The arms of a parcel drone are thin aluminium tubes with motor wires inside. Their outer ends are sawn square and open to the rain, and each needs closing.

- Tube: 22.225 mm outside, 20.825 mm bore.
- The closure must keep water out and stay put under the rotor's vibration.
- It must not stand out beyond the tube's outside.
- It carries no load and sits at the far end of the arm, so grams count.
- 72 a year.

A round stopper in a round tube is a lathe job, and 72 a year can be turned from ABS rod and parted off with no tool to pay for. ABS is light and takes glue well.

The spigot is 20.6 mm across, which leaves 0.1 mm all round for the glue that both seals and holds it. It goes 8 mm into the tube, enough bonded length for a part without load. A 2 mm cap covers the sawn edge to within 0.23 mm of the tube's outside. At 22.2 mm it would finish just under the tube's outside only while the plug sits central: the glue gap lets it sit 0.11 mm to one side, and the cap would then stand out by 0.1 mm. So the cap is turned to 22 mm; pushed right over, it comes flush, and nothing catches on it.

To save weight I bore the spigot to 17 mm from its open end and leave a wall of 1.8 mm. Chamfers of 0.5 mm start the spigot in the bore and take the sharp edge off the cap.

The model, in CadQuery:

```python
"""Tube plug."""

import cadquery as cq

PLUG_CAP, PLUG_DEPTH, PLUG_BORE = 2, 8, 17
PLUG_D, PLUG_CAP_D = 20.6, 22  # 0.1 of glue all round; pushed right over, the cap comes flush with the tube

plug = (
    cq.Workplane("XY", origin=(0, 0, -PLUG_CAP))
    .circle(PLUG_CAP_D / 2)
    .extrude(PLUG_CAP)
    .faces(">Z")
    .workplane()
    .circle(PLUG_D / 2)
    .extrude(PLUG_DEPTH)
    .faces("<Z or >Z")
    .edges()
    .chamfer(0.5)
    .faces(">Z")
    .workplane()
    .hole(PLUG_BORE, PLUG_DEPTH)
)

result = plug
```
